One fastener has to clamp two engine cylinders to the stand between them and also carry air from one to the other. Distances run from the seat under its head.

The first cylinder has a 7 mm hole from 0 to 29. Its 3 mm air passage meets that hole from the side at 13. The stand follows, with a 7.2 mm hole. At 33 the second cylinder's M6 thread begins, full to 42.5; its air space opens beside the thread, and the displacer's bore means you must stop short of 41.5.

Two O-rings 7 x 1 already lie in the first cylinder, one under the head and one in a recess 8.5 mm across from 27 to 29. You pass through both, and they must survive it. The head sits in a round pocket 14 mm across.

Clamp with about 1,250 N. Pressure is 0.3 bar and temperature about 80 °C. Any final angle must work. 5,000 a year.

Air has to enter at whatever angle the bolt stops. A waist 5.5 mm across and 5 mm long therefore surrounds the 2 mm cross hole at 13, and joins it to the passage all round. A 2.5 mm bore leads from there out through the tip.

The 6.95 mm shank runs to 29 and fills the O-rings. The M6 thread passes through them freely. Behind it a slim cone, 2 mm long, opens the second ring gently. The tip ends at 41, with nearly 8 mm of thread engaged.

I turn it from brass C360 hexagon bar, 11 mm across flats, which drills cleanly and, at 12.7 mm over the corners, clears the pocket. The weakest section is the relief behind the thread: 4.7 mm outside and 2.5 inside, or 12.4 mm². At 1.5 Nm the pull is about 1.5 / (0.2 × 0.006) = 1,250 N, so 100 MPa, which half-hard brass carries well. Threadlocker seals the thread.

The part in CadQuery (millimetres):

```python
"""Hollow bolt. Clamps both bodies to the post, at 1.5 Nm, and carries the air between them. Its thread clears the shank's O-ring, which the cone then opens."""

from math import cos, radians, tan
import cadquery as cq

RELIEF = {2.5: (1.9, 1), 6: (4.7, 2)}  # diameter and width behind a thread
POINT = 0.5 / tan(radians(59))  # length of a drill's point over its diameter
EDGE = 0.4
POWER_D = 32
PORT_THREAD = 6
SPOT_AT = 13
BOLT_D = 6.95
BOLT_L = 41
BOLT_LEAD = 2
BOLT_AF = 11
BOLT_HEAD = 6
BOLT_SHANK = SPOT_AT + POWER_D / 2
BOLT_BORE, BOLT_CROSS, BOLT_WAIST_D, BOLT_WAIST_L = 2.5, 2, 5.5, 5


def drilled(d, depth):
    """A blind hole, down from the origin, with the drill's point."""
    return (
        cq.Workplane("XZ")
        .polyline([(0, 0), (d / 2, 0), (d / 2, -depth), (0, -depth - POINT * d)])
        .close()
        .revolve(360, (0, 0), (0, 1))
    )


shoulder = BOLT_SHANK + BOLT_LEAD
root, width = RELIEF[PORT_THREAD]

head = cq.Workplane("XY").polygon(6, BOLT_AF / cos(radians(30))).extrude(-BOLT_HEAD)

shank = (
    cq.Workplane("XZ")
    .polyline([
        (0, 0),
        (BOLT_D / 2, 0),
        (BOLT_D / 2, SPOT_AT - BOLT_WAIST_L / 2),
        (BOLT_WAIST_D / 2, SPOT_AT - BOLT_WAIST_L / 2),
        (BOLT_WAIST_D / 2, SPOT_AT + BOLT_WAIST_L / 2),
        (BOLT_D / 2, SPOT_AT + BOLT_WAIST_L / 2),
        (BOLT_D / 2, BOLT_SHANK),
        (PORT_THREAD / 2, shoulder),
        (root / 2, shoulder),
        (root / 2, shoulder + width),
        (PORT_THREAD / 2, shoulder + width),
        (PORT_THREAD / 2, BOLT_L - EDGE),
        (PORT_THREAD / 2 - EDGE, BOLT_L),
        (0, BOLT_L),
    ])
    .close()
    .revolve(360, (0, 0), (0, 1))
)

cross = (
    cq.Workplane("YZ", origin=(0, 0, SPOT_AT))
    .circle(BOLT_CROSS / 2)
    .extrude(BOLT_D, both=True)
)

result = (
    head.union(shank)
    .cut(drilled(BOLT_BORE, BOLT_L - SPOT_AT + BOLT_CROSS / 4).translate((0, 0, BOLT_L)))
    .cut(cross)
)
```
